A robot's forearm servo turns in this part, which hangs from the upper arm. Datum: the elbow axis, along x; z up the arm. Sizes in mm.

- Four bars end at z 43.5, at x ±10, y ±9, with M2.5 threads. Their screws enter from below.
- The servo offers two round faces, 22 in diameter and 47.6 apart. Both take M2 screws at four places, above, below and beside the axis, on a circle of 16. One face is an idler disc that can slide out by 0.5 and has a pilot, 8 in diameter and 1 high.
- The bearings must not be squeezed endwise.
- The forearm folds by 130 degrees from straight. Its blade is 44 wide and turns between the two faces, its outer side 0.55 inside the idler's face before the disc slides out.
- The servo, already assembled, must go in from below.
- Load: 3.7 N m about the axis at stall.
- Ten a year; light; indoors.

Folding decides the depth. At 130 degrees the blade's edge rises to 40.0 mm above the axis where it passes a bracket 27 mm wide. With the web's outer face on the bars at 43.5 mm and 2 mm sheet, the inner face is at 41.5 mm, which leaves 1.5 mm under the flat of the web. The bend is tighter: with the idler disc slid out, the blade's outer side runs 0.95 mm from the leg. That is 1.05 mm outside the centre of the 2 mm inside radius and 0.5 mm above it, so 2 - √(1.05² + 0.5²) = 0.8 mm is left there. The blade still clears.

I make it as a U from 5052 sheet, laser-cut and folded, with the leg holes drilled afterwards. It is 48 mm wide inside, 0.4 mm more than the servo's faces. The idler disc slides out to close that gap, so the screws don't squeeze the bearings.

Each leg runs 4.5 mm past the axis and ends in an open slot, 8.2 mm wide, which lets the pilot in from below. Three M2 screws hold each side; at stall those on the driven one take 3700 / 8 / 3 = 154 N each. The tips are broken inside to lead the fork over the servo.

The web also has a centre hole with four small holes round it.

The model, in FreeCAD:

```python
"""Elbow bracket.

The origin is the middle of the web's outer face, and z runs down the arm: the elbow axis lies at z 43.5.
"""

from math import cos, radians, sin

import FreeCAD as App
import Part
from FreeCAD import Vector

SHEET = 2
HEAVY = 2.5
M2, M25 = 2, 2.5
CLEAR = {M2: 2.2, M25: 2.7}
ROOM = 0.2  # a slot is wider than the pilot that it slides over
LEAD_IN = 0.3
FORK_PLAY = 0.4  # a fork is wider than its servo; the idler disc slides out on its hub to meet it, and no bearing is loaded endwise
SMALL = {"face": 20.8, "boss": 8, "circle": 16, "screw": M2}
SPACER = 3
CROSS = (0, 90, 180, 270)
THREE = (0, 180, 270)
UPPER_ARM = 132
LEG_PAST = 4.5
FORK = 2 * (SMALL["face"] + SPACER) + FORK_PLAY  # inside the brackets that span a small servo
CRADLE_DOWN = 46.5
ROD_L = 42
ROD_PITCH = (20, 18)
ELBOW_W = 27
X = Vector(1, 0, 0)
Z = Vector(0, 0, 1)


def ring(servo, angles):
    """Places on a horn's bolt circle."""
    return [(servo["circle"] / 2 * cos(radians(a)), servo["circle"] / 2 * sin(radians(a))) for a in angles]


def grid(pitch):
    return [(i * pitch[0] / 2, j * pitch[1] / 2) for i in (-1, 1) for j in (-1, 1)]


def web_holes(points, diameter):
    return [Part.makeCylinder(diameter / 2, 3 * SHEET, Vector(x, y, -SHEET), Z) for x, y in points]


def rounded_block(width, length, bottom, top, radius):
    """A block centred on x and y, with its two lower edges along y rounded."""
    block = Part.makeBox(width, length, top - bottom, Vector(-width / 2, -length / 2, bottom))
    edges = [e for e in block.Edges
             if abs(e.CenterOfMass.y) < 1e-6 and abs(e.CenterOfMass.z - bottom) < 1e-6]
    return block.makeFillet(radius, edges)


def channel(inside, height, t, length):
    """Sheet bent to a U: the web's outer face on z = 0, the legs rising at both ends of x."""
    outer = rounded_block(inside + 2 * t, length, 0, height, 2 * t)
    inner = rounded_block(inside, length + 2 * t, t, height + 4 * t, t)
    return outer.cut(inner)


def fork(inside, height, t, length):
    """A channel whose tips are broken inside, to lead it over a servo."""
    shape = channel(inside, height, t, length)
    for side in (-1, 1):
        x = side * inside / 2
        corners = [(x, height), (x + side * LEAD_IN, height), (x, height - LEAD_IN), (x, height)]
        tip = Part.Face(Part.makePolygon([Vector(px, -length, pz) for px, pz in corners]))
        shape = shape.cut(tip.extrude(Vector(0, 2 * length, 0)))
    return shape


def horn_end(side, servo):
    """A leg's end on a horn: three screws, and a slot that slides over the horn's pilot."""
    x = side * FORK / 2 - HEAVY
    width = servo["boss"] + ROOM
    slot = Part.makeCylinder(width / 2, 2 * HEAVY, Vector(x, 0, ELBOW_DOWN), X)
    slot = slot.fuse(Part.makeBox(2 * HEAVY, width, 2 * LEG_PAST, Vector(x, -width / 2, ELBOW_DOWN)))
    screws = [Part.makeCylinder(CLEAR[servo["screw"]] / 2, 2 * HEAVY, Vector(x, y, ELBOW_DOWN + z), X)
              for y, z in ring(servo, THREE)]
    return [slot] + screws


ELBOW_DOWN = UPPER_ARM - CRADLE_DOWN - ROD_L

bracket = fork(FORK, ELBOW_DOWN + LEG_PAST, SHEET, ELBOW_W)
cutters = []
for side in (-1, 1):
    cutters += horn_end(side, SMALL)
cutters += web_holes(grid(ROD_PITCH), CLEAR[M25])
cutters += web_holes([(0, 0)], SMALL["boss"])
cutters += web_holes(ring(SMALL, CROSS), CLEAR[M2])
for cutter in cutters:
    bracket = bracket.cut(cutter)

result = bracket.removeSplitter()
Part.show(result)
```
